An aluminium case under the hood of an outdoor robot holds the board that runs its lifts and lamps. Water that gets under the hood must not reach the board. Design the seal between case and lid; 200 a year.

From the case's centre: the rim measures 190 × 120 mm outside, with 8 mm corner radii and 4 mm walls. In each corner a post fills the space beyond 78 mm lengthwise and 43 mm crosswise; its free corner has a 7 mm radius, and the inside corners where it meets the walls have 2 mm. Round collars, 8 mm in diameter and 2 mm high, stand on the posts at ±86, ±51 mm. The flat lid is screwed down onto these collars, so the gap is always 2 mm. Service staff open the lid now and then and refit it without sealant.

Since the collars fix the gap, the seal's thickness alone sets its squeeze. I choose 3 mm closed-cell foam, pressed to 2 mm. A third of squeeze takes up unevenness in rim and lid, and nobody can crush it by overtightening. Closed cells keep water from wicking through.

The gasket is one piece, cut from sheet, so there are no joints to leak. It covers the whole rim: 4 mm wide along the walls and wider over the corner posts. The inner outline follows the posts with rounded corners and does not overhang the board's space.

Four 8 mm holes fit round the collars. They locate the thin frame while the lid goes on. At least 4 mm of foam remains on every side of each hole, so the screws, which pass through the collars, lie within the sealed band.

The model, in build123d:

```python
"""Case gasket."""

import math
from build123d import *

def oblong(u0, u1, v0, v1, radius=0):
    return [(u0, v0, radius), (u1, v0, radius), (u1, v1, radius), (u0, v1, radius)]


def both(half):
    """A symmetric outline or pattern from its right half."""
    return [*half, *((-c[0], *c[1:]) for c in reversed(half) if c[0])]


def grid(us, vs):
    return [(u, v) for v in vs for u in us]


CASE_SIZE = (190, 120, 52)
CASE_WALL = 4
CASE_SCREWS = grid((-86, 86), (-51, 51))
CASE_GASKET = 3
ADD = Mode.ADD
CUT = Mode.SUBTRACT


def across(axis, at=0):
    """The sketch plane square to an axis: (y, z) across X, (x, z) across Y, (x, y) across Z."""
    return {"X": Plane.YZ.offset(at), "Y": Plane.XZ.offset(-at), "Z": Plane.XY.offset(at)}[axis]


def way(axis):
    return Vector(*(float(axis == name) for name in "XYZ"))


def outline(corners, plane=Plane.XY):
    """A face from corners (u, v), or (u, v, radius) where a corner is rounded."""
    points, marks = [Vector(*c[:2]) for c in corners], []
    for k, p in enumerate(points):
        radius = corners[k][2] if len(corners[k]) > 2 else 0
        back, on = (points[k - 1] - p).normalized(), (points[(k + 1) % len(points)] - p).normalized()
        if radius:
            half = math.radians(back.get_angle(on)) / 2
            reach = radius / math.tan(half)
            marks.append((p + back * reach, p + (back + on).normalized() * radius * (1 / math.sin(half) - 1), p + on * reach))
        else:
            marks.append((p,))
    edges = []
    for here, after in zip(marks, marks[1:] + marks[:1]):
        if len(here) == 3:
            edges.append(Edge.make_three_point_arc(*here))
        if (after[0] - here[-1]).length > 1e-6:
            edges.append(Edge.make_line(here[-1], after[0]))
    return plane * Face(Wire(edges))


def prism(axis, corners, start, end, mode=ADD):
    extrude(outline(corners, across(axis, start)), end - start, way(axis), mode=mode)


def rods(axis, spots, diameter, start, end, mode=ADD):
    extrude([across(axis, start) * Pos(*spot) * Face(Wire.make_circle(diameter / 2)) for spot in spots], end - start, way(axis), mode=mode)


def holes(axis, spots, diameter, start, end):
    rods(axis, spots, diameter, start, end, CUT)


def case_outline():
    long, wide, _ = CASE_SIZE
    return oblong(-long / 2, long / 2, -wide / 2, wide / 2, 8)


def case_room():
    """The inside of the board's case, between the posts in its corners."""
    (x, y), (post_x, post_y) = (size / 2 - CASE_WALL for size in CASE_SIZE[:2]), (at - 8 for at in CASE_SCREWS[-1])
    return both([(post_x, -y, 2), (post_x, -post_y, 7), (x, -post_y, 2), (x, post_y, 2), (post_x, post_y, 7), (post_x, y, 2)])


with BuildPart() as gasket:
    prism("Z", case_outline(), 0, CASE_GASKET)
    prism("Z", case_room(), 0, CASE_GASKET, CUT)
    holes("Z", CASE_SCREWS, 8, 0, CASE_GASKET)

result = gasket.part
```
